- Closes an unused socket window in the connector plate at the rear of a robot's base. It comes off if a fieldbus socket is fitted later.
- Datum: centre of the window, which is 38 mm wide and 18 mm high.
- The plate is 3 mm steel with four M3 threads, at 26 mm left and right, 9 mm above and 20 mm below the datum.
- Neighbours on the plate leave 38 mm to each side, 33 mm below and 37 mm above.
- No load but a knock from a plug or a boot. Dust and oil mist must stay out (IP54).
- 100 a year.

The window needs a flat lid that laps it all round and meets four given threads. Steel sheet, laser-cut, does this without a tool, which suits 100 a year. It is tumbled and powder coated.

The lid is 62 x 42 mm. It laps the window by 12 mm at the sides, 18 mm below and 6 mm above, which leaves a flat band for sealant. At 2 mm it is stiff enough over a 38 x 18 mm opening, and an M3 x 6 screw still passes through the whole 3 mm thread behind it.

The four holes are 3.4 mm, the normal clearance for M3, and at least 5 mm from the edge to their centres. The corners have a 3 mm radius so that they don't catch a sleeve or a cable.

The model, in OpenSCAD:

```openscad
// Option cover. The centre of the window is at X = -57, Y = 97. Y points up, and the face at Z = 2 lies on the plate.

$fn = 96;

eps = 0.01;

THIN_SHEET = 2;
OPTION_COVER = [-88, -26, 70, 112, 3];  // u0, u1, v0, v1, radius
OPTION_TAPS = [for (x = [-83, -31], y = [77, 106]) [x, y]];
CLEARANCE = 3.4;  // M3, ISO 273


module outline(box) {
    r = box[4];
    offset(r)
        translate([box[0] + r, box[2] + r])
            square([box[1] - box[0] - 2 * r, box[3] - box[2] - 2 * r]);
}


// Clearance holes in a sheet that lies over these tapped holes.
module pierced_for(taps, d, thick) {
    for (p = taps)
        translate([p[0], p[1], -eps])
            cylinder(d = d, h = thick + 2 * eps);
}


difference() {
    linear_extrude(THIN_SHEET)
        outline(OPTION_COVER);
    pierced_for(OPTION_TAPS, CLEARANCE, THIN_SHEET);
}
```
